In a ball feeder an upright post turns a pocketed disc and a stirrer, and the gearbox below must not feel their side loads. This stand holds the post's two flanged bushes (16 mm bore, 18 outside, 12 long, flange 24 x 1) on the gearbox's axis. From that axis on the top of a 3 mm plate: the gearbox under it is 40 mm wide, reaches from y −18 to 40, and has M4 threads at (±14, −9) and (±14, 31); the disc's hub must rest at 40 mm; its pockets sweep everything beyond radius 27 above 10 mm, and 67 mm balls roll on the plate at radius 66. A jammed stirrer pushes with 110 N at 152 mm; grit and damp get in; 3,000 a year.

The stand is a tube on a flat foot, die-cast in A380. Foot and tube come out of the mould together, and only the bore and four holes need cutting.

The foot copies the gearbox's outline and is 5 mm high. With M4 button heads on it the height is 7.2 mm, under the pockets' 10. The balls clear it too, because they curve away above the plate. Nothing on the foot centres it, though: its 4.5 mm holes leave the M4 screws 0.25 mm of play all round. So the stand must be slipped over the post when that is already on the gearbox's shaft, and be centred by it before the screws are tightened. Screwed down off the axis, it would push the shaft sideways.

The tube is 39 mm high, so the upper bush's flange carries the disc's hub at 40. The lower bush sits upside down, its flange in a recess 1.2 mm deep under the foot. That puts the bushes' middles about 28 mm apart. The jam load bends the tube's root with 110 × 0.147 = 16 N m, or some 17 MPa on 24 mm outside and 18 inside. The bore is cast 0.25 mm small per side at its mouths and almost 1 mm at its waist, where the two cores meet. That is too much for a reamer, so a core drill first opens it to about 17.7 mm. The reamer then runs right through in one pass, so both bushes line up.

The part in build123d (millimetres):

```python
"""Post stand."""

import math
from build123d import *

GEARBOX = (40, 58, 27)
GEARBOX_TAIL = 18
GEARBOX_HOLES = [(x, y) for x in (-14, 14) for y in (-9, 31)]
DECK_Z = 438
DISC_HUB = (478, 522)
POST_BUSH, POST_BUSH_FLANGE = (18, 12), (24, 1)  # outside and length; the upper flange bears the disc and the balls on it
STAND_D, STAND_FOOT_T, STAND_RECESS, STAND_STOCK = 23, 5, 1.2, 0.25
CLEAR = {3: 3.4, 4: 4.5, 5: 5.5, 6: 6.6, 8: 9}  # holes that screws pass
ON_FLOOR = (Align.CENTER, Align.CENTER, Align.MIN)


def tan(degrees):
    return math.tan(math.radians(degrees))


def revolved(points, rounds=()):
    """A round piece from its half section (r, z); rounds: (radius, numbers of the corners to round)."""
    with BuildPart() as body:
        with BuildSketch(Plane.XZ) as section:
            Polygon(*points, align=None)
            for radius, corners in rounds:
                fillet([v for v in section.vertices() if any(math.dist((v.X, v.Y), points[k]) < 1e-6 for k in corners)], radius)
        revolve(axis=Axis.Z)
    return body.part


STAND_H = DISC_HUB[0] - POST_BUSH_FLANGE[1] - DECK_Z


def stand_core():
    """The stand's bore as cast, from both ends to a waist, over the recess for the lower bush's flange."""
    mouth, recess = POST_BUSH[0] / 2 - STAND_STOCK, POST_BUSH_FLANGE[0] / 2 + 0.3
    waist = mouth - (STAND_H - STAND_RECESS) / 2 * tan(2.2)
    return revolved([(0, 0), (recess + 0.2, 0), (recess, STAND_RECESS), (mouth, STAND_RECESS), (waist, (STAND_H + STAND_RECESS) / 2), (mouth, STAND_H), (0, STAND_H)])


def stand_block():
    """A tube on a foot that has the gearbox's outline; the origin lies on the plate's top, on the gearbox's axis."""
    with BuildPart() as stand:
        with BuildSketch(), Locations((0, GEARBOX[1] / 2 - GEARBOX_TAIL)):
            RectangleRounded(*GEARBOX[:2], 6)
        extrude(amount=STAND_FOOT_T, taper=2.5)
        Cone(STAND_D / 2 + STAND_H * tan(0.85), STAND_D / 2, STAND_H, align=ON_FLOOR)
        fillet(stand.faces().filter_by(Plane.XY).sort_by(Axis.Z)[1].inner_wires().edges(), 0.8)
    return stand.part


with BuildPart() as stand:
    add(stand_block())
    add(stand_core(), mode=Mode.SUBTRACT)
    Cylinder(POST_BUSH[0] / 2, STAND_H, align=ON_FLOOR, mode=Mode.SUBTRACT)
    with Locations(*GEARBOX_HOLES):
        Cylinder(CLEAR[4] / 2, 2 * STAND_FOOT_T, align=ON_FLOOR, mode=Mode.SUBTRACT)

result = stand.part
```
